- Tensions the mesh back of a tricycle seat. The mesh wraps round both side rails, and straps behind pull its two flaps together.
- Flaps: their edges lie 160 mm either side of the seat's middle.
- Buckles: four, on the middle line, for 25 mm webbing. Each is a ladder-lock with three 3 mm bars: one in the middle and one 8 mm either side of it. One strap is fixed to one outer bar; its partner is pulled through at the other end.
- Load: up to 1,000 N along a strap when the rider pushes back.
- The mesh stretches with use, and the rider must be able to take that up.
- Rain and sun.
- Eight to a seat: 12,000 a year.

A 1,000 N pull over 25 × 1 mm of webbing is 40 MPa, which woven strap carries easily. The weak place is where it joins the flap, so the strap runs 40 mm onto the flap to leave room for a box of stitching.

From the flap's edge it goes 152 mm straight to the buckle, round the bar and back on itself with a 100 mm tail. The same tail serves both duties. On the fixed side it is sewn down to make a loop; on the other it is what the rider pulls when the mesh has stretched. One length of strap therefore does for all eight places.

The strap that is pulled through wouldn't hold if it turned round the outer bar alone, where nothing grips its tail: at a friction of 0.3, a 1,000 N pull needs about 390 N on the tail to stop it slipping. This strap is therefore led round the middle bar instead and back out between the outer bar and itself, where the pull pinches it. That takes up 16 mm of the tail. A 40 mm tail would leave only 24 mm to pull, so the tail is 100 mm on all eight, which leaves 84 mm. The model below shows the strap that is sewn round its outer bar; its partner is the same length of webbing, threaded when the mesh is fitted. How hard the buckle pinches depends on its bars and on the webbing, so a sample pair must still be pulled to 1,000 N; if it slips or the buckle breaks, a stronger buckle is needed.

The webbing is cut to length with a hot knife, which seals its ends against fraying, and folded at the bar. It needs no other shaping.

CAD program (CadQuery, mm):

```python
"""Seat strap. Along x from its flap to a bar of the buckle, round that and back onto itself.

Drawn as sewn round an outer bar; its partner is the same length, threaded round the middle bar.
"""

import math
import cadquery as cq

RAIL_D = 25
RAIL_Y = 202.5
CLOTH = 1
FLAP = 55
STRAP_W = 25
STRAP_LAP = 40
STRAP_TAIL = 100  # threaded round the middle bar, it leaves 84 to pull
BUCKLE_BAR, BUCKLE_PITCH, STRAP_FOLD = 3, 16, 181.6  # the fold brings the tail's end down to the strap, not through it
STRAP_END, STRAP_TURN = RAIL_Y + RAIL_D / 2 - FLAP + STRAP_LAP, BUCKLE_PITCH / 2

r = (BUCKLE_BAR + CLOTH) / 2
r_out, r_in = r + CLOTH / 2, r - CLOTH / 2
slope = math.radians(STRAP_FOLD - 180)
c, s = math.cos(slope), math.sin(slope)

result = (
    cq.Workplane("XY")
    .moveTo(STRAP_END, -r_out)
    .lineTo(STRAP_TURN, -r_out)
    # fold, outside
    .threePointArc((STRAP_TURN - r_out, 0), (STRAP_TURN + r_out * s, r_out * c))
    # tail
    .line(STRAP_TAIL * c, -STRAP_TAIL * s)
    .line(-CLOTH * s, -CLOTH * c)
    .line(-STRAP_TAIL * c, STRAP_TAIL * s)
    # fold, inside
    .threePointArc((STRAP_TURN - r_in, 0), (STRAP_TURN, -r_in))
    .lineTo(STRAP_END, -r_in)
    .close()
    .extrude(STRAP_W / 2, both=True)
)
```
